Please design the first pinion of a small flapping drive. It sits on a coreless motor's plain 0.8 mm shaft and turns at up to 33,000 rpm, with 1.1 mN·m at the current limit.

It drives an acetal wheel: 43 teeth, module 0.3, 20°, profile shift −0.5, 13.2 mm outside diameter, at a centre distance of 7.8 mm. The ratio must be 43:9.

Heights from the motor's front face:

- a fixed boss reaches 0.2 mm
- the wheel's teeth lie from 0.4 to 1.6 mm
- the shaft ends at 3.0 mm
- from 1.95 mm upward, another wheel passes 2.7 mm from the shaft's axis

The motor gets warm, and the air may be damp. Twenty a year. The drive is greased, and its mass budget is counted in hundredths of a gram.

Nine teeth of the standard form would be undercut. Removing that takes a shift of (17 − 9)/17 = 0.47, so the pinion gets +0.5, which matches the wheel's −0.5 and keeps the centres at 7.8 mm. The shifted teeth would come to a point, so the blank is turned down to 3.5 mm.

It is PA6: light, and unlike the acetal it meshes with. At 1.1 mN·m the teeth carry only 0.8 N. A turned blank is hobbed, which suits twenty a year.

The width is 2.0 mm. Set 0.15 mm clear of the boss, the pinion covers the wheel's whole face and has more length to grip the shaft.

The bore is 0.75 mm, a 0.05 mm press. It isn't glued, because warm, damp nylon grows away from a glued shaft. There is 0.75 mm of material between bore and tooth roots to keep the grip.

The model, in CadQuery:

```python
"""Motor pinion. Pressed on the motor's plain shaft, down to a feeler on the can's boss, while the motor's rear end stands on an anvil.
The pinion's lower end lies on z = 0, which is 0.35 mm above the motor's front face."""

from math import acos, cos, degrees, radians, sin, tan
import cadquery as cq


def polar(radius, angle, centre=(0, 0)):
    return (centre[0] + radius * cos(radians(angle)), centre[1] + radius * sin(radians(angle)))


PUSH = 0.05  # a plastic collar or pinion that is pushed on a tube, rod or shaft, on the diameter
MOTOR_SHAFT_D = 0.8
MODULE = 0.3
PINION_TEETH = 9
SHIFT = 0.5
PINION_TIP_D = 3.5
BACKLASH = 0.03
MOTOR_PINION_W = 2.0


def tip_diameter(module, teeth, shift=0):
    return module * (teeth + 2 + 2 * shift)


def gear_outline(module, teeth, shift=0, topped=None):
    """Involute teeth of 20 degrees, the first on +X; topped: a smaller outside diameter."""
    pressure = radians(20)
    base = module * teeth / 2 * cos(pressure)
    full = tip_diameter(module, teeth, shift)
    tip, root = (topped or full) / 2, full / 2 - 2.25 * module
    thick = module * (radians(90) + 2 * shift * tan(pressure)) - BACKLASH

    def half(radius):
        roll = acos(min(1, base / radius))
        return degrees(thick / (module * teeth) + tan(pressure) - pressure - tan(roll) + roll)

    start = max(base, root)
    middle = 0.55 * start + 0.45 * tip
    pitch = 360 / teeth
    outline = cq.Workplane("XY").moveTo(*polar(root, -half(start)))
    for k in range(teeth):
        mid = k * pitch
        if root < start:
            outline = outline.lineTo(*polar(start, mid - half(start)))
        outline = (
            outline
            .threePointArc(polar(middle, mid - half(middle)), polar(tip, mid - half(tip)))
            .threePointArc(polar(tip, mid), polar(tip, mid + half(tip)))
            .threePointArc(polar(middle, mid + half(middle)), polar(start, mid + half(start)))
        )
        if root < start:
            outline = outline.lineTo(*polar(root, mid + half(start)))
        outline = outline.threePointArc(
            polar(root, mid + pitch / 2), polar(root, mid + pitch - half(start))
        )
    return outline.close()


result = (
    gear_outline(MODULE, PINION_TEETH, SHIFT, PINION_TIP_D)
    .extrude(MOTOR_PINION_W)
    .faces(">Z")
    .workplane(origin=(0, 0, MOTOR_PINION_W))
    .hole(MOTOR_SHAFT_D - PUSH)
)
```
